A bought worm gearbox is bolted down by its foot, and no spanner reaches the upper side. Please design what the M8 bolts screw into. There are eight in a machine, 1,600 a year.

Take the hole in the foot as datum. The foot is 8 mm thick and the hole 9 mm. The housing's end wall rises 17 mm away on one side. On the other side the round oil drum comes down: its radius is 63 mm, and its axis is 50 mm from the hole and 64 mm above the foot's top. The corner is open sideways, with the housing's edge 9 mm from the hole, and the part must slide in from there.

The M8 x 30 bolts come from below, through 10 mm of washer and bracket and then the foot. Each is pulled with up to 850 N by the drive, on top of its tightening. The place is open to wet and mud.

With no spanner in the corner, the part has to stop itself from turning. I make it a small plate, 22 x 27 mm, with the hole off centre along it and midway across. The long tail ends 16 mm from the hole, 1 mm short of the end wall. Its corners are about 19 mm from the hole's middle, so that after a slight turn one of them catches the wall while the bolt is tightened from below. The bolt's play sets the width: it has 0.5 mm in the foot's hole, and the wall can push the plate away by that much. The corners of a plate 16 mm wide would then have only 0.05 mm left to catch with, and it could spin. At 22 mm they catch by 1.5 mm even with that play.

Toward the drum the plate reaches only 11 mm, which leaves about 5 mm of air. Across, the plate stands 2 mm out over the housing's edge, on the open side.

The plate is 7.94 mm thick, so an M8 thread gets about one diameter of engagement. That suits mild steel, and the 850 N is small beside what the thread holds. The bolt comes out about 4 mm above, in open air.

It is laser-cut from S235 with a small pilot hole, then drilled, tapped and zinc plated.

The part in CadQuery (millimetres):

```python
"""Nut plate. Lies on the gearbox's foot, in the open corner outside the oil chamber, where no spanner reaches; its tail at +Y bears on the wall."""

import cadquery as cq

HEAVY = 7.94
GEAR_HALF = 72
GEAR_END_WALL = 5
FOOT_Y = 100
NUT_PLATE_W, NUT_PLATE_L, NUT_PLATE_TAIL = 22, 27, GEAR_HALF - GEAR_END_WALL - FOOT_Y / 2 - 1  # so wide that a corner catches the wall despite the bolt's play in the foot
FOOT_BOLT = 8

plate = (
    cq.Workplane("XY")
    .center(0, NUT_PLATE_TAIL - NUT_PLATE_L / 2)
    .rect(NUT_PLATE_W, NUT_PLATE_L)
    .extrude(HEAVY)
    .edges("|Z")
    .fillet(1)
    .faces(">Z")
    .workplane(origin=(0, 0, 0))
    .hole(FOOT_BOLT)
)

result = plate
```
